Two hinges carry a cabinet door that must come off by hand for wiring and go back on as easily. We need the pin, 400 a year.

Each hinge is 50 long in all: two fixed ears of 10 with the door's knuckle between them, all in 304 stainless with reamed bores of 5. The hinges stand one above the other with 232 free between them. The door's own folded edge closes off the outer ends, 29 above the upper hinge and 36 below the lower.

The pin may not creep out in use. A knock on the open door loads each hinge with about 880 N. Water and mild detergent get to it.

A pin that passes through 50 of hinge can't come out through 29, so it must slide towards the middle, where 232 is free. Two grooves, 3.2 across and 0.7 wide, take bought E-clips just outside the ears, so the pin needs no head. Pull the outer clip and the pin slides away.

It is turned from ground 17-4PH bar, because 304 in a 304 bore tends to gall. At 4.9 it slides by hand in the 5 bores. The 880 N is shared by two shear planes of 18.9 mm², about 23 MPa.

Of its 75 length, 10 stands out above the hinge and 15 below, to get hold of. The last 5 tapers to a point of 2, which finds the knuckle while the door is held up. The top is chamfered 0.8, since it leads when the pin enters the upper hinge from below.

The part in build123d (millimetres):

```python
"""Hinge pin. Headless, so that it slides in and out from between the hinges; two E-clips keep it. Its top is z = 0."""

from build123d import *

HINGE_L = 50
PIN_D = 4.9
PIN_L, PIN_PROUD, PIN_LEAD_IN = 75, 10, 0.8
PIN_TIP_D, PIN_TIP_L = 2, 5
CLIP_T = 0.6
GROOVE_D = 3.2
GROOVE_W = 0.7
CLIP_PLAY = 0.3
GROOVES = (CLIP_T / 2 - PIN_PROUD, -PIN_PROUD - HINGE_L - CLIP_PLAY - CLIP_T / 2)  # from the pin's top
UP = (Align.CENTER, Align.CENTER, Align.MIN)
DOWN = (Align.CENTER, Align.CENTER, Align.MAX)

with BuildPart() as pin:
    Cylinder(PIN_D / 2, PIN_L - PIN_TIP_L, align=DOWN)
    chamfer(pin.edges().group_by(Axis.Z)[-1], PIN_LEAD_IN)
    with Locations((0, 0, -PIN_L)):
        Cone(PIN_TIP_D / 2, PIN_D / 2, PIN_TIP_L, align=UP)
    with BuildSketch(Plane.XZ):
        with Locations(*[(GROOVE_D / 2, z) for z in GROOVES]):
            Rectangle(PIN_D, GROOVE_W, align=(Align.MIN, Align.CENTER))
    revolve(axis=Axis.Z, mode=Mode.SUBTRACT)

result = pin.part
```
